Grippers need a plate under a tool changer. Datum: its underside and axis.

Above lies a ring 99.5 mm across and 6 thick, to be sunk flush, then the changer: M5 threads at (±13, ±41), 5 mm dowels at (29, -29) and (-29, 29). An M16x1 socket with an 18 mm flange enters from below at (0, -35).

On top: M5 posts with 14.5 mm feet at radius 88.5 (-118, -62, 44.5, 135.5°), and M3 spacers at (-76.5, -25) and (-91.5, -39).

Gripper holes: 5 mm at ±(4, 63); sunk M5 clearance at ±(4, 77); 6 mm at (-56, -59), (37.5, -61), (-37.5, 61); 4.5 mm at (-58, -71) and twelve at radius 107, from 4°; 2.5 mm at (53, -3).

Keep within 260 mm diameter. Payload is 20 kg; rated loads are 2,500 N pull and 120 N m. Make 40 a year.

The outermost gripper holes lie at radius 107, so the plate is 236 mm across, which leaves about 9 mm of edge outside them. It is 12 mm thick. A recess 99.7 mm wide and 6 deep takes the ring flush and leaves a 6 mm floor.

Four M5 screws come up through that floor, countersunk so the underside stays flat for grippers. At 2,500 N each holds 625 N. The dowels only locate: they cross the 6 mm ring before they reach the changer, and would crush their holes if they took 120 N m alone. The screws' friction does that work, about 4 × 5,000 N × 0.15 × 0.043 m = 129 N m, so they need full tightening and the joint should be tested.

The posts stand in 16 mm seats, 1.5 mm deep, and the socket's flange is sunk below the underside.

6061 keeps this large piece light. It is faced, turned and recessed on the lathe, then drilled and tapped from both sides.

The part in OpenSCAD (millimetres):

```openscad
// Tool plate.

$fn = 96;
EPS = 0.01;

LEAD = 0.5;  // chamfer of the plate's outer edges
SLIP = 0.03;  // play of a dowel in the piece that comes off
DOWEL_D = 5;
PITCH = [[2, 0.4], [2.5, 0.45], [3, 0.5], [4, 0.7], [5, 0.8], [6, 1], [16, 1], [40, 1]];
POINT = tan(31) / 2;  // a 118 degree drill point, per diameter
REAM_RUNOUT = 1;  // the drill goes so much deeper than the reamer

function polar(r, angle) = [r * cos(angle), r * sin(angle)];

PLATE_D = 236;
PLATE_T = 12;
CHANGER_D = 99.5;
LOOSE_ADAPTER_T = 6;  // thickness of the ring that is sunk in the tool plate
HALF_SCREWS = [for (x = [-13, 13], y = [-41, 41]) [x, y]];
HALF_DOWELS = [[29, -29], [-29, 29]];
INSERT_Y = 35;
INSERT_PLACES = [[0, -INSERT_Y], [0, INSERT_Y]];  // the rear place stays empty
RECESS_D = CHANGER_D + 0.2;
PLATE_FLOOR = PLATE_T - LOOSE_ADAPTER_T;
POSTS = [for (a = [-118, -62, 44.5, 135.5]) polar(88.5, a)];
POST_SEAT_DEPTH = 1.5;
POST_THREAD_D = 5;
PLATE_THROUGH = PLATE_T + 0.5;
RIM_HOLES = [for (a = [4:30:359]) polar(107, a)];
SOCKET_D = 16;
SOCKET_FLANGE_D = 18;
SOCKET_FLANGE_T = 1.5;
TAG_AT = [-84, -32];
TAG_HOLES = [[7.5, 7], [-7.5, -7]];
STANDOFFS = [for (p = TAG_HOLES) TAG_AT + p];

// A hole as a drawing calls it out, down from z = 0.
//   depth: of the drill's full diameter
//   thread: tapped so deep
//   sink: diameter of a 90 degree countersink
//   seat: counterbore: diameter, depth
module bore(d, depth, thread = 0, reamed = false, sink = 0, seat = []) {
    drill = reamed ? round(d) - 0.2
          : thread > 0 ? d - lookup(d, PITCH)
          : d;
    end = depth + (reamed ? REAM_RUNOUT : 0);
    step = thread > 0 ? thread : depth;
    mouth = len(seat) > 0 ? [[seat[0], 0], [seat[0], -seat[1]], [d, -seat[1]]]
          : sink > 0 ? [[sink, 0], [d, (d - sink) / 2]]
          : [[d, 0]];
    wall = concat(
        [[0, EPS], [mouth[0][0], EPS]],
        mouth,
        drill != d ? [[d, -step], [drill, -step]] : [],
        [[drill, -end], [0, -end - POINT * drill]]
    );
    rotate_extrude()
        polygon([for (p = wall) [p[0] / 2, p[1]]]);
}

// Places on a face that looks up.
module upward(points, z) {
    for (p = points)
        translate([p[0], p[1], z])
            children();
}

// Places on a face that looks down.
module downward(points, z) {
    upward(points, z)
        rotate([180, 0, 0])
            children();
}

module tool_plate_blank() {
    rotate_extrude($fn = 360)
        polygon([
            [0, 0],
            [PLATE_D / 2 - LEAD, 0],
            [PLATE_D / 2, LEAD],
            [PLATE_D / 2, PLATE_T - LEAD],
            [PLATE_D / 2 - LEAD, PLATE_T],
            [RECESS_D / 2, PLATE_T],
            [RECESS_D / 2, PLATE_FLOOR],
            [0, PLATE_FLOOR]
        ]);
}

difference() {
    tool_plate_blank();

    upward(POSTS, PLATE_T)
        bore(POST_THREAD_D, PLATE_T + 2.9, thread = PLATE_T + 1.7, seat = [16, POST_SEAT_DEPTH]);

    // fixing holes for grippers
    upward([[-4, -63], [4, 63]], PLATE_T)
        bore(5, PLATE_THROUGH, sink = 5.4);
    upward([[-4, -77], [4, 77]], PLATE_T)
        bore(5.5, PLATE_THROUGH, sink = 10);
    upward([[-56, -59], [37.5, -61], [-37.5, 61]], PLATE_T)
        bore(6, PLATE_THROUGH, seat = [10, 0.3]);
    upward([[53, -3]], PLATE_T)
        bore(2.5, PLATE_THROUGH);
    upward(concat([[-58, -71]], RIM_HOLES), PLATE_T)
        bore(4.5, PLATE_THROUGH, sink = 5);

    upward(STANDOFFS, PLATE_T)
        bore(3, 8.5, thread = 7, sink = 3.4);
    upward(HALF_DOWELS, PLATE_FLOOR)
        bore(DOWEL_D + SLIP, PLATE_FLOOR + 0.5, reamed = true, sink = 5.6);
    downward(HALF_SCREWS, 0)
        bore(5.5, PLATE_FLOOR + 0.5, sink = 11.4);
    downward([INSERT_PLACES[0]], 0)
        bore(SOCKET_D, PLATE_FLOOR + 3.6, thread = PLATE_FLOOR + 2,
             seat = [SOCKET_FLANGE_D + 1, SOCKET_FLANGE_T + 0.2]);
}
```
